This upright plate closes the front of a pipetting head's frame and carries its two linear guides. We need 300 a year. Heights count from the head's lower edge, x from its middle, depth outward from the plate's inner face.

- Two decks butt on the inner face: M3 at x ±39.4 and 3 mm dowels at ±31.5, at heights 20.5 and 45.5. The lower deck starts at 10.
- The top plate lies on the upper end, at 162: M3 at ±38.5, dowels at ±32, depth 4.
- Guide rails: 9 wide, at ±37, heights 51.5 to 161.5, backs at depth 1. M4 threads from behind, every 20 from 66.5.
- A 42.3 mm square motor passes through on x = 0. It leaves forwards and needs everything above 26 free.
- Cables up to 4 mm rise at ±25.8, within depth 8, from 60 to the top.
- Covers bear at depth 8: M3 at (±43, 158) and (±26, 54). Side covers stand at ±50.
- The top plate pulls up with 620 N at worst.

The motor's path turns the plate into a U: a window 45 wide, open at the top and with its floor at 25, leaves 1.35 mm a side and a 15 mm crossbar. Each leg is 26 wide. At 310 N a leg the stress is about 2.5 MPa beside a rail screw, so the screws and grooves govern, not strength.

I mill it from 6061 and anodise it. The covers fix the thickness at 8. Each rail sits in a groove 9.05 wide and 1 deep, which sets it straight without a fixture. Its M4 heads sink 4.4 into the outer face, and 2.6 mm stays under them.

The cables get rebates 5 deep in the outer face, beside the window, so they stay away from the moving carriages. At each deck one dowel has a round hole and the other a slot along x, so small errors in spacing don't jam the joint.

CAD program (CadQuery, mm):

```python
"""Front plate."""

import cadquery as cq

SIDES = (1, -1)


def pair(x, y):
    """A place and its mirror image across the head's middle."""
    return [(x, y), (-x, y)]


PITCHES = {2.5: 0.45, 3: 0.5, 4: 0.7}
CLEARANCE = {2.5: 2.9, 3: 3.4, 4: 4.5}
COUNTERBORE_D, COUNTERBORE_DEPTH = 6.2, 3.3
TAP_DEPTH = 8.5
RUN_OUT = 1
DOWEL_DEPTH = 4.5
DOWEL_TIGHT, DOWEL_FREE = 2.98, 3.02  # reamed: a dowel is pressed into one piece and slides into the other
DOWEL_SLOT = 0.6  # only one dowel of a joint has a round hole; the others may wander this far in slots
LEAD_IN = 0.3
HEIGHT = 178
DECK_SCREW_X, GUIDE_SCREW_H, SEAL_SCREW_H = 39.4, 20.5, 45.5
DECK_DOWEL_X = 31.5
DECK_SCREWS = pair(DECK_SCREW_X, GUIDE_SCREW_H) + pair(DECK_SCREW_X, SEAL_SCREW_H)
FRONT_T = 8
GUIDE_H = 10
TOP_H = 162
CABLE_WAY_W = 56
CABLE_WAY_DEPTH = 5
CABLE_WAY_H = 58.5
CABLE_WAY_R = 4.2
FRONT_W, MOTOR_WINDOW_W, MOTOR_WINDOW_H, WINDOW_R = 97, 45, 25, 4.5  # unscrewed, the motor drops out of its mount and leaves by the window
RAIL_X = 37
RAIL_PITCH = 20
RAIL_MID_H = 106.5
RAIL_GROOVE_W, RAIL_GROOVE_DEPTH, RAIL_GROOVE_H, RAIL_GROOVE_R = 9.05, 1, 49.2, 2.2
RAIL_COUNTERBORE = 8, 4.4
RAIL_HOLES = [k * RAIL_PITCH for k in range(-2, 3)]
RAIL_SCREWS = [p for z in RAIL_HOLES for p in pair(RAIL_X, RAIL_MID_H + z)]
POST_SCREWS = pair(38.5, FRONT_T / 2)
POST_DOWELS = pair(32, FRONT_T / 2)
FRONT_SCREWS = pair(43, 158)
HOOD_H = 54
HOOD_SCREWS = pair(26, HOOD_H)

BACK = cq.Workplane("XZ")
AHEAD = cq.Workplane("ZX", origin=(0, FRONT_T, 0))
TOP = cq.Workplane("XY", origin=(0, 0, TOP_H))


def ahead(spots):
    """Places on the front face, whose workplane has its x axis upwards."""
    return [(z, x) for x, z in spots]


def span(x, w, z0, z1, y0, y1):
    """A block centred on x, by its edges in height and depth."""
    return cq.Workplane("XY").box(w, y1 - y0, z1 - z0, centered=(True, False, False)).translate((x, y0, z0))


plate = span(0, FRONT_W, GUIDE_H, TOP_H, 0, FRONT_T).edges("|Y").edges("<Z").fillet(WINDOW_R)
plate = plate.cut(span(0, MOTOR_WINDOW_W, MOTOR_WINDOW_H, HEIGHT, 0, FRONT_T).edges("|Y").fillet(WINDOW_R))

# Seats of the guide rails
for s in SIDES:
    groove = span(s * RAIL_X, RAIL_GROOVE_W, RAIL_GROOVE_H, HEIGHT, 0, RAIL_GROOVE_DEPTH)
    plate = plate.cut(groove.edges("|Y").fillet(RAIL_GROOVE_R))

# Cable ways
cable_way = span(0, CABLE_WAY_W, CABLE_WAY_H, HEIGHT, FRONT_T - CABLE_WAY_DEPTH, FRONT_T)
plate = plate.cut(cable_way.edges("|Y").fillet(CABLE_WAY_R))

plate = (
    plate.copyWorkplane(AHEAD)
    .pushPoints(ahead(DECK_SCREWS))
    .cboreHole(CLEARANCE[3], COUNTERBORE_D, COUNTERBORE_DEPTH)
    .copyWorkplane(AHEAD)
    .pushPoints(ahead(RAIL_SCREWS))
    .cboreHole(CLEARANCE[4], *RAIL_COUNTERBORE)
    .copyWorkplane(AHEAD)
    .pushPoints(ahead(FRONT_SCREWS + HOOD_SCREWS))
    .hole(3)
)

# A round dowel hole on one side, and a slot along x on the other
DOWEL_HEIGHTS = (GUIDE_SCREW_H, SEAL_SCREW_H)
plate = (
    plate.copyWorkplane(BACK)
    .pushPoints([(DECK_DOWEL_X, h) for h in DOWEL_HEIGHTS])
    .cskHole(DOWEL_FREE, DOWEL_FREE + 2 * LEAD_IN, 90, DOWEL_DEPTH)
    .copyWorkplane(BACK)
    .pushPoints([(-DECK_DOWEL_X, h) for h in DOWEL_HEIGHTS])
    .slot2D(DOWEL_SLOT + DOWEL_FREE, DOWEL_FREE)
    .cutBlind(-DOWEL_DEPTH)
)
for h in DOWEL_HEIGHTS:
    plate = plate.edges(
        cq.selectors.BoxSelector((-DECK_DOWEL_X - 2.5, -0.1, h - 2.5), (-DECK_DOWEL_X + 2.5, 0.1, h + 2.5))
    ).chamfer(LEAD_IN)

# Blind threads with their run-out, and dowel holes for the posts
plate = (
    plate.copyWorkplane(TOP)
    .pushPoints(POST_SCREWS)
    .cboreHole(3 - PITCHES[3], 3, TAP_DEPTH, TAP_DEPTH + RUN_OUT)
    .copyWorkplane(TOP)
    .pushPoints(POST_DOWELS)
    .hole(DOWEL_TIGHT, DOWEL_DEPTH)
)

result = plate
```
